This part closes the foot of a copper pitcher and is what the pitcher stands on. The pitcher's wall ends in a flat outward flange, 0.8 mm thick and 123 mm in diameter. On top of the flange, the bend into the wall reaches out to 118.3 mm diameter, so only the ring outside that can be gripped. The part carries 11 N of water at up to 100 °C and must stay tight. It stands on a low 145 mm hotplate, which it must not overhang, and has to sit flat there. Drink touches its upper face. We make 3,000 a year.

Solder alone should not carry the water over a hotplate, so the joint has to hold mechanically. I spin a shallow tray from 0.8 mm copper and tin its inside. The flange drops in, and the tray's rim, about 8 mm of sheet, is rolled up and over until its edge bears on the flange. Solder then only seals.

The roll is a bead of 2 mm outside radius. Its edge comes down between about 119 and 121 mm diameter, just clear of the wall's bend. That makes the foot 127 mm across, well inside the hotplate. The underside is one flat face, level with the lowest point of the bead, for contact with the plate. A plain flat disc can bulge if it is overheated, so each pitcher is tried for rocking.

CAD program (OpenSCAD, mm):

```openscad
// Bottom.

$fn = 360;

SHEET = 0.8;  // thickness of the copper
FOOT_D = 127;  // flat underneath
BEAD_R = 2;

rim_x = FOOT_D / 2 - BEAD_R;
inner_r = BEAD_R - SHEET;
lip_z = 2 * SHEET;
lip_outer_angle = 180 + asin((BEAD_R - lip_z) / BEAD_R);
lip_inner_angle = 180 + asin((BEAD_R - lip_z) / inner_r);

// points of an arc about the centre of the bead
function bead_arc(r, from, to, steps = 64) = [
    for (i = [0 : steps])
        let (a = from + (to - from) * i / steps)
            [rim_x + r * cos(a), BEAD_R + r * sin(a)]
];

module bottom() {
    rotate_extrude()
        polygon(concat(
            [[0, 0]],
            // the rim, rolled over until it bears on the flange
            bead_arc(BEAD_R, -90, lip_outer_angle),
            bead_arc(inner_r, lip_inner_angle, -90),
            [[0, SHEET]]
        ));
}

bottom();
```
